An air muscle in a back-support suit is a soft gel tube, 7 mm bore and 1 mm wall, inside a 0.5 mm braided sleeve, and its lower end needs a closure that holds 2 bar and passes 200 N from the sleeve to a webbing tab 15 mm wide and 1 mm thick. Sleeve and tube are clamped on it by an aluminium ring 12 mm in diameter and 16 mm long, which is swaged inwards to a bore of 7.7 mm at 1.2 to 2.2 mm and to 8.6 mm at 9.5 to 11 mm from its end at the closure. Only 15 mm of height is free between the layers of cloth, the part works in sweat and body warmth, and 8,000 are needed a year.

At 8,000 a year, an eye and a barbed plug in one piece are best moulded. Glass-filled nylon is stiff enough to swage against.

The plug follows the ring. A 7 mm groove lies under the first bead, then comes a 9 mm collar, over which the sleeve passes and behind which it locks. The gel tube butts against the collar and sits on a 7 mm shank between two 7.6 mm barbs, where the second bead squeezes it.

A blind, tapered bore evens out the wall and leaves 30 mm² at the groove: 200/30 = 6.7 N/mm². The eye is a plate 26 mm wide and 5 thick with a 16 x 3 mm slot for the tab. Its 5 x 5 mm bar bends at about 22 N/mm², and its slot-side edges are rounded to spare the webbing. Its two outer edges are rounded to 1 mm as well, since the tab turns down by about 40° over one of them on the way to its seam, and would chafe on a sharp one.

The mould parts in the plane of the eye, and one side core forms the bore.

CAD program (CadQuery, mm):

```python
"""Muscle foot."""

import cadquery as cq


def symmetric_in_y(half):
    return half + [(x, -y) for x, y in reversed(half)]


TAPE = 15
BLADDER_D = 9
MUSCLE_FLANGE = 2
PLUG_GROOVE = 3
PLUG_COLLAR = 5.5
MUSCLE_PLUG = [(0, -2.2), (3.5, -2.2), (5, -MUSCLE_FLANGE), (5, -0.1), (3.5, 0), (3.5, PLUG_GROOVE), (BLADDER_D / 2, PLUG_GROOVE + 0.3), (BLADDER_D / 2, PLUG_COLLAR - 0.1),
               (3.5, PLUG_COLLAR), (3.5, 7), (3.8, 7.2), (3.5, 9), (3.5, 11.8), (3.8, 12), (3.2, 15), (0, 15)]
FOOT_BAR = -16
MUSCLE_EYE_WIDTH, MUSCLE_EYE_THICKNESS, MUSCLE_BAR, MUSCLE_SLOT = 26, 5, 5, 3
FOOT_BORE = [(0, 0.5), (1.6, 0.5), (1.9, 15), (0, 15)]


def turned(profile):
    """A round piece from its corners (radius, z)."""
    return cq.Workplane("XZ").polyline(profile).close().revolve(360, (0, 0), (0, 1))


def muscle_eye(bar):
    """The flat eye for the anchor tab, with its bar at x = bar."""
    start = bar - MUSCLE_BAR / 2
    slot = bar + (MUSCLE_BAR + MUSCLE_SLOT) / 2
    corners = symmetric_in_y([(slot + 10.5, 2.5), (slot + 7, 6), (slot + 7, MUSCLE_EYE_WIDTH / 2), (start, MUSCLE_EYE_WIDTH / 2)])
    plate = (
        cq.Workplane("XY")
        .polyline(corners).close()
        .extrude(MUSCLE_EYE_THICKNESS / 2, both=True)
    )
    plate = plate.edges("|Z").filter(lambda e: abs(abs(e.Center().y) - 6) < 0.1).fillet(2)
    plate = plate.edges("|Z").filter(lambda e: abs(abs(e.Center().y) - MUSCLE_EYE_WIDTH / 2) < 0.1).fillet(3)
    opening = (
        cq.Workplane("XY")
        .box(MUSCLE_SLOT, TAPE + 1, 2 * MUSCLE_EYE_THICKNESS)
        .edges("|Z").fillet(0.5)
        .translate((slot, 0, 0))
    )
    plate = plate.cut(opening)
    # The tab turns over the bar's outer edge too; the rounding runs on round the slot and the rim
    return plate.edges("|Y").filter(lambda e: abs(abs(e.Center().x - bar) - MUSCLE_BAR / 2) < 0.1).fillet(1)


plug = turned(MUSCLE_PLUG)
plug = plug.edges("%CIRCLE").filter(lambda e: abs(e.Center().z - (PLUG_GROOVE + 0.3)) < 0.01).fillet(0.3)
plug = plug.edges("%CIRCLE").filter(lambda e: abs(e.Center().z - 15) < 0.01).fillet(0.5)
plug = plug.cut(turned(FOOT_BORE))

result = plug.rotate((0, 0, 0), (0, 1, 0), 90).union(muscle_eye(FOOT_BAR))
```
